- Closes the rear of a robot joint over its drive board and takes the board's heat.
- Datum: its front face on the brake housing, rearward plus; x and y from the axis.
- Brake housing: deck 65 mm diameter, 1.5 mm high; four M2.5 threads on a 72 mm circle at 45° and every 90°; a 2 mm dowel at 39.5°.
- Board: 73 mm diameter, 63 mm across flats at the screws' angles; top at +16.7 mm.
- Transistors: a row 30 mm long at y = -21, tops at +17.7 mm, under a soft pad 32 x 5 x 4 mm that wants a fifth of squeeze.
- Two power sockets, 10.2 x 5.2 mm, 7.2 mm apart about (-1.9, 14.5), turned 105°, up to +27.4 mm.
- Two bus sockets, 6 x 2.9 mm, at x = ±4.1, y = 28.5, up to +20.9 mm.
- A turning cable nozzle, 14.5 mm outside and 12 mm in bore, ends at +21 mm.
- An 80 mm link slides over the cover. Yearly number: 1,500.

Heat decides the material: aluminium 6061, turned, milled and anodised. The shell is 79.9 mm outside and 22 mm high, with a 2 mm top.

The 65 mm bore centres it on the deck but is too narrow for the board. Four pockets widen the inside to a radius of 37.5 mm, which leaves a 2.45 mm wall and four bosses for the screws. The board's flats face those bosses.

A recess of 0.9 mm over the transistors puts the roof at 20.9 mm. The pad then has 20.9 - 17.7 = 3.2 mm, a fifth less than its 4 mm.

The power window leaves 0.5 mm round the pair of sockets. The bus window is 17 x 7 mm.

A boss of 37 mm, 2.8 mm high, thickens the top round the bore. This gives depth for a 16 mm recess in which the nozzle turns with 0.75 mm to spare at its side. The 12 mm bore has a rounded mouth for the cables.

The part in FreeCAD (millimetres):

```python
"""Rear cover."""

import math

import FreeCAD as App
import Part
from FreeCAD import Vector

BODY_D = 80
COVER_H = 22
COVER_EDGE, SEAM = 0.8, 0.2  # chamfers: the cover's rim, and each side of a seam
REAR_D = BODY_D - 0.1  # brake housing and cover, over which the fixed link slides to its seat on the motor housing
BOSS_D, BOSS_H, BOSS_EDGE = 37, 2.8, 0.8
DISH_D, DISH_H = 22, 1  # the recess round the bore in the boss
BORE, BORE_MOUTH = 12, 1.5  # the way for the robot's cables, and the radius of its mouths
EDGE = 0.3  # broken edges and lead-ins
CLEARANCE = {2: 2.4, 2.5: 2.9, 3: 3.4}
COUNTERBORE = {2.5: 5, 3: 6}
SUNK = 0.3  # heads lie so far under their face
SCREW_CIRCLE = 72  # all screws that hold the housings together
COVER_SCREWS = [45 + 90 * k for k in range(4)]
DOWEL_D, DOWEL_L, DOWEL_PLAY = 2, 6, 0.2
UPPER_DOWEL = 39.5
DECK_D = 65
FET_Y = -21
PAD_L = 32
PAD_W = 5
PAD_R = 2
PAD_RECESS, PAD_PLAY = 0.9, 0.2  # in the cover, which squeezes the pad by a fifth
COVER_WALL, COVER_TOP = 2.5, 2
POCKET_R, POCKET_START, POCKET_ARC = 6, 65, 50  # four pockets between the screw bosses
NOZZLE_ROOM_D, NOZZLE_ROOM_H = 16, 1.6
XT30_L = 10.2
XT30_W = 5.2
POWER_AT, POWER_ANGLE, POWER_PITCH = (-1.9, 14.5), 105, 7.2
WINDOW_PLAY, WINDOW_R = 0.5, 1.6
BUS_Y = 28.5
BUS_WINDOW_L, BUS_WINDOW_W = 17, 7

Z = Vector(0, 0, 1)


def ring_of(diameter, angles, z=0):
    """Places on a circle, at the height z."""
    return [Vector(diameter / 2 * math.cos(math.radians(a)), diameter / 2 * math.sin(math.radians(a)), z) for a in angles]


def half_section(corners):
    """The face of a turned piece. A corner is (diameter, height), with a chamfer, or a radius written negative, as its third size."""
    points = [Vector(d / 2, 0, z) for d, z, *_ in corners]
    sizes = [c[2] if len(c) == 3 else 0 for c in corners]
    ends = []
    for i, point in enumerate(points):
        before = point + (points[i - 1] - point).normalize() * abs(sizes[i])
        after = point + (points[(i + 1) % len(points)] - point).normalize() * abs(sizes[i])
        ends.append((before, after))
    edges = []
    for i, (before, after) in enumerate(ends):
        edges.append(Part.LineSegment(ends[i - 1][1], before).toShape())
        if sizes[i] > 0:
            edges.append(Part.LineSegment(before, after).toShape())
        elif sizes[i] < 0:
            centre = before + after - points[i]
            middle = centre + (points[i] - centre).normalize() * abs(sizes[i])
            edges.append(Part.Arc(before, middle, after).toShape())
    return Part.Face(Part.Wire(edges))


def rounded_box(length, width, height, radius, place, angle=0):
    """A box with rounded upright edges, turned about the centre of its base, which lies at the place."""
    box = Part.makeBox(length, width, height, Vector(-length / 2, -width / 2, 0))
    box = box.makeFillet(radius, [e for e in box.Edges if e.BoundBox.ZLength > height / 2])
    return box.rotated(Vector(0, 0, 0), Z, angle).translated(place)


CEILING = COVER_H - COVER_TOP
COVER_OUTSIDE = [(REAR_D, 0, SEAM), (REAR_D, COVER_H, COVER_EDGE), (BOSS_D, COVER_H), (BOSS_D, COVER_H + BOSS_H, -BOSS_EDGE)]
COVER_INSIDE = [
    (DISH_D, COVER_H + BOSS_H), (DISH_D - 2 * DISH_H, COVER_H + BOSS_H - DISH_H),
    (BORE, COVER_H + BOSS_H - DISH_H, -BORE_MOUTH), (BORE, CEILING + NOZZLE_ROOM_H, EDGE), (NOZZLE_ROOM_D, CEILING + NOZZLE_ROOM_H),
    (NOZZLE_ROOM_D, CEILING, EDGE), (DECK_D, CEILING), (DECK_D, 0, EDGE)]
POCKET_CIRCLE = BODY_D - 2 * COVER_WALL - 2 * POCKET_R
POWER_WINDOW = (XT30_L + 2 * WINDOW_PLAY, POWER_PITCH + XT30_W + 2 * WINDOW_PLAY)

cover = half_section(COVER_OUTSIDE + COVER_INSIDE).revolve(Vector(0, 0, 0), Z, 360)

# pockets
start, end = POCKET_START, POCKET_START + POCKET_ARC
outer = ring_of(POCKET_CIRCLE + 2 * POCKET_R, [start, (start + end) / 2, end])
inner = ring_of(POCKET_CIRCLE - 2 * POCKET_R, [start, (start + end) / 2, end])
start_tip = ring_of(POCKET_CIRCLE, [start])[0] + ring_of(2 * POCKET_R, [start - 90])[0]
end_tip = ring_of(POCKET_CIRCLE, [end])[0] + ring_of(2 * POCKET_R, [end + 90])[0]
slot = Part.Wire([
    Part.Arc(outer[0], outer[1], outer[2]).toShape(),
    Part.Arc(outer[2], end_tip, inner[2]).toShape(),
    Part.Arc(inner[2], inner[1], inner[0]).toShape(),
    Part.Arc(inner[0], start_tip, outer[0]).toShape(),
])
pocket = Part.Face(slot).extrude(Vector(0, 0, CEILING))
cover = cover.cut([pocket.rotated(Vector(0, 0, 0), Z, 90 * k) for k in range(4)])

# recess for the pad
cover = cover.cut(rounded_box(PAD_L + 2 * PAD_PLAY, PAD_W + 2 * PAD_PLAY, PAD_RECESS, PAD_R + PAD_PLAY, Vector(0, FET_Y, CEILING)))

# windows for the power and bus connectors
cover = cover.cut([
    rounded_box(*POWER_WINDOW, COVER_TOP + BOSS_H, WINDOW_R, Vector(*POWER_AT, CEILING), POWER_ANGLE),
    rounded_box(BUS_WINDOW_L, BUS_WINDOW_W, COVER_TOP + BOSS_H, WINDOW_R, Vector(0, BUS_Y, CEILING)),
])

# counterbored screw holes
head_depth = 2.5 + SUNK
for place in ring_of(SCREW_CIRCLE, COVER_SCREWS):
    cover = cover.cut(Part.makeCylinder(CLEARANCE[2.5] / 2, COVER_H, place))
    cover = cover.cut(Part.makeCylinder(COUNTERBORE[2.5] / 2, head_depth, place + Vector(0, 0, COVER_H - head_depth)))

# dowel hole with its lead-in, from below
place = ring_of(SCREW_CIRCLE, [UPPER_DOWEL])[0]
lead_in = DOWEL_D / 2 + EDGE
cover = cover.cut(Part.makeCylinder((DOWEL_D + DOWEL_PLAY) / 2, DOWEL_L / 2, place))
cover = cover.cut(Part.makeCone(lead_in, 0, lead_in, place))

result = cover.removeSplitter()
Part.show(result)
```
